Design the seal between a motor's frame and the terminal box on top of it. The six winding leads pass through this joint in two glass sleeves.

Positions are x, y in mm from the middle of the joint.

- Frame: a flat 66 mm square face with 5 mm corner radii. Its rim is 3 mm wide round an open middle.
- Box: a flat underside, at least 84 mm square, held by four M4 screws on a 57 mm square.
- Windows in the box floor: 22 x 29 at (-18, -6.5), 14 x 16 at (-14, -20), 12 x 16 at (24, 0).
- Sleeves: 4.5 mm across, at (-17.5, 0) and (24, 0). They must be held clear of the window edges.
- Earth terminal: an 8.5 mm bare boss on the frame at (-14, -22), level with the rim. A 9 mm washer must lie directly on it.
- Nuts or washers dropped in the box must not reach the winding.
- IP55, hosed down; the frame may reach about 90 °C.
- 10,000 motors a year, one seal each.

A plain frame-shaped gasket would seal the rim, but it would leave the floor windows open above the winding and the sleeves loose against their edges. So this one is a full sheet, 66 mm square like the frame's face, and does all three jobs.

The two sleeve holes are 4.2 mm, so the rubber stretches 0.3 mm round each 4.5 mm sleeve and grips it. Where it enters the narrower window, the sleeve then stands 3.75 mm from the nearest edge.

The earth hole is 10 mm. It clears the 9 mm washer by 0.5 mm all round, so the washer bears on metal and not on rubber. With that washer in place the open gap is only 0.5 mm, too narrow for a dropped nut or washer.

The four 4.5 mm screw holes keep about 2 mm of rubber outside them at the corners.

NBR stands water and the frame's 90 °C. The sheet is 1 mm thick and is squeezed to about 0.8 mm. Being flat, it is die cut, with the outline and every hole made in one stroke.

The model, in build123d:

```python
"""Box gasket. A full sheet: it is the leads' grommet, and keeps what is dropped in the box out of the winding"""

from build123d import *

CLEAR = {3: 3.4, 4: 4.5, 5: 5.5, 6: 6.6, 8: 9}
CUT = Mode.SUBTRACT
NECK_SIDE = 66
NECK_SCREWS = 57
GASKET = 1
EARTH_AT = (-14, -22)
BARE_D = 9
LEAD_HOLES, LEAD_HOLE_D = [(-17.5, 0), (24, 0)], 4.2  # in the box gasket, which grips the 4.5 sleeves
NECK_HOLES = GridLocations(NECK_SCREWS, NECK_SCREWS, 2, 2).local_locations


def gasket(side, corner, holes, window=None):
    with BuildPart() as flat:
        with BuildSketch():
            RectangleRounded(side, side, corner)
            if window:
                RectangleRounded(window[0], window[0], window[1], mode=CUT)
            for d, places in holes:
                with Locations(*places):
                    Circle(d / 2, mode=CUT)
        extrude(amount=GASKET)
    return flat.part


BOX_GASKET = (NECK_SIDE, 5, [(CLEAR[4], NECK_HOLES), (LEAD_HOLE_D, [Pos(hole) for hole in LEAD_HOLES]), (BARE_D + 1, [Pos(EARTH_AT)])])

result = gasket(*BOX_GASKET)
```
